- Joins the foot of a 5 kg robot arm to a work table.
- Datum: the arm's vertical axis, with 0° where the cable leaves the foot.
- Foot: 149 mm across, flat, with an O-ring of 114 mm bore in its sole. Four M8 screws on a 132 mm circle at 45°, 135°, 225° and 315° reach 11 mm below the sole. Two 8 mm dowels at 90° and 270° on that circle reach 8 mm below it.
- Table: five M8 threads on a 174 mm circle at 25°, 90°, 180°, 270° and 335°. The screw heads are 13 mm across and must stay reachable with the foot in place.
- Room on the table: 220 mm across.
- Load: 195 Nm of tilting and 195 Nm about the vertical axis.
- Sanding dust and splashes.
- 4,000 a year.

The foot's screws need thread and the table's need clearance, so one flat disc with two hole patterns does the job. It is sawn from 6061 bar, faced on both sides and drilled. Facing the top gives the foot's O-ring a flat seat.

It is 12 mm thick, which holds the full 11 mm of the M8 screws, or 1.4 diameters in aluminium. Tilting by 195 Nm pulls two of them, 93 mm from the other pair, with about 1 kN each.

The table's holes are 9 mm. Their screw heads stand 6 mm clear of the foot and end at 93.5 mm radius, so a 192 mm disc carries them whole. The dowel holes go right through. There are no spare 6.6 mm holes on a 148 mm circle: their centres would be at 74 mm radius and the foot reaches 74.5 mm, so it would cover over half of each and no screw would go in. The upper edge has a 1 mm chamfer, the lower one 0.5 mm.

The part in build123d (millimetres):

```python
"""Base plate."""

from math import cos, radians, sin
from build123d import *

CLEARANCE = {2: 2.2, 3: 3.4, 4: 4.5, 5: 5.5, 6: 6.6, 8: 9}
LEAD_IN = 0.5
PLATE_R, PLATE_T, PLATE_CIRCLE = 96, 12, 87
PLATE_ANGLES = (25, 90, 180, 270, 335)  # table bolts; two stand either side of the cable
FOOT_CIRCLE = 66
DIAGONALS = (45, 135, 225, 315)
DOWEL_D = 8
DOWEL_ANGLES = (90, 270)


def polar(r, angle):
    return r * cos(radians(angle)), r * sin(radians(angle))


def circle_of(r, angles, z=0):
    return [(*polar(r, a), z) for a in angles]


def outline(corners, plane=Plane.XY):
    """A polygon. A corner is (u, v), (u, v, chamfer) or (u, v, 0, radius)."""
    with BuildSketch(plane) as sketch:
        Polygon(*[c[:2] for c in corners], align=None)
        for c in (c for c in corners if len(c) > 2):
            corner = sketch.vertices().sort_by_distance((*c[:2], 0))[0]
            chamfer(corner, c[2]) if c[2] else fillet(corner, c[3])
    return sketch.sketch


def section(*corners):
    """Half the section of a round piece: corners are (radius, z)."""
    return outline(corners, Plane.XZ)


def base_plate_section():
    return section((0, 0), (PLATE_R, 0, LEAD_IN), (PLATE_R, PLATE_T, 1), (0, PLATE_T))


with BuildPart() as part:
    revolve(base_plate_section(), Axis.Z)
    with Locations(*circle_of(FOOT_CIRCLE, DIAGONALS + DOWEL_ANGLES, PLATE_T)):
        Hole(DOWEL_D / 2)
    with Locations(*circle_of(PLATE_CIRCLE, PLATE_ANGLES, PLATE_T)):
        Hole(CLEARANCE[8] / 2)

result = part.part
```
